This closes the inboard bearing housing of an undriven cart wheel, against grinding dust and to keep the grease in. Datum: the housing's outer face.

- The housing's flange is 270 in diameter, with six holes for M12 screws on a 235 circle. The same screws go on through the housing and hold it to the frame, so the cover is clamped with it.
- The housing's bore is 160 H7.
- The bearing's outer ring, 160 outside and 140 inside at its face, lies 14 below the datum in its middle position. It must be free to float 2 mm either way, but no further. It brings no steady axial load.
- The rollers reach a diameter of about 142, 4 mm inside the ring's face.
- The shaft's end, 90 in diameter, comes to 4 below the datum.

Screw heads must not stand out. The lathe swings 300. Quantity: 80 a year.

The float decides the main size: with the ring 14 down and 2 mm to spare, the spigot is 12 long. It is 159.8 in diameter, so it slips into the 160 bore and centres the cover. Inside it is hollowed to 144, so it can touch only the ring and stays clear of the rollers. The hollow ends level with the housing's face, 4 mm from the shaft.

I cast it in ductile iron and turn it. Cutting the hollow and the spigot from a solid disc would waste about half the metal, and a sand pattern is cheap enough for 80 a year. The hollow has a little draft and a 3 mm fillet for moulding.

The plate is 270 across, as the housing is, which the lathe can swing. Its rim is 10 thick, so an M12 countersink about 7 deep still leaves metal under the head. The middle is raised by 6 over a diameter of 165.

The model, in build123d:

```python
"""Inner cover."""

import math
from build123d import *

GAUGE = 1600  # between the rail heads
RAIL_HEAD = 68
RAIL_X = (GAUGE + RAIL_HEAD) / 2
DECK_W = 2000
SIDE_X = DECK_W / 2 - 12
BEAM_HALF = SIDE_X - RAIL_X
BEARING_OD = 160
BEARING_W = 40
BEARING_AT, FLOAT = 106, 2  # the outer bearing locates, the inner one floats
COVER_D, COVER_T, BOSS_D, BOSS_H = 270, 10, 165, 6
COVER_PCD, COVER_SCREWS, COVER_BORE, COVER_DRAFT, COVER_FILLET = 235, 6, 144, 1, 3
HOUSING_FLANGE = 8
COVER_PILOT = BEARING_OD - 0.2
SHOULDER_Z = BEARING_AT - BEAM_HALF
FLOATING_SPIGOT = HOUSING_FLANGE - SHOULDER_Z - BEARING_W - 2 * FLOAT
CLEAR = {3: 3.4, 4: 4.5, 5: 5.5, 6: 6.6, 8: 9, 10: 11, 12: 13.5, 16: 17.5}  # clearance holes
SUNK_HEAD = 2.24  # an ISO 10642 head, in thread diameters


def on_circle(pcd, count, start=0, centre=(0, 0)):
    turns = [math.radians(start + 360 * n / count) for n in range(count)]
    return [(centre[0] + pcd / 2 * math.cos(a), centre[1] + pcd / 2 * math.sin(a)) for a in turns]


def outline(points, plane=Plane.XY):
    """A closed outline; a third number rounds that corner."""
    with BuildSketch(plane, mode=Mode.PRIVATE) as sketch:
        Polygon(*[p[:2] for p in points], align=None)
        for x, y, r in (p for p in points if len(p) == 3):
            fillet(sketch.vertices().sort_by_distance((x, y))[0], r)
    return sketch.sketch


def half_section(points):
    """The (radius, z) outline of a round piece."""
    return outline(points, Plane.XZ)


spigot = FLOATING_SPIGOT
middle = [(0, COVER_T + BOSS_H), (0, 0)]

pilot, top = COVER_PILOT / 2, COVER_T + BOSS_H
with BuildPart() as part:
    revolve(half_section([
        *middle, (COVER_BORE / 2 - COVER_DRAFT, 0, COVER_FILLET), (COVER_BORE / 2, -spigot), (pilot - 1, -spigot), (pilot, 1 - spigot), (pilot, 0), (COVER_D / 2, 0),
        (COVER_D / 2, COVER_T - 2), (COVER_D / 2 - 2, COVER_T), (BOSS_D / 2, COVER_T), (BOSS_D / 2, top - 1), (BOSS_D / 2 - 1, top)]), axis=Axis.Z)
    with Locations(*[(x, y, COVER_T) for x, y in on_circle(COVER_PCD, COVER_SCREWS)]):
        CounterSinkHole(CLEAR[12] / 2, SUNK_HEAD * 12 / 2, counter_sink_angle=90)  # ISO 10642 M12

result = part.part
```
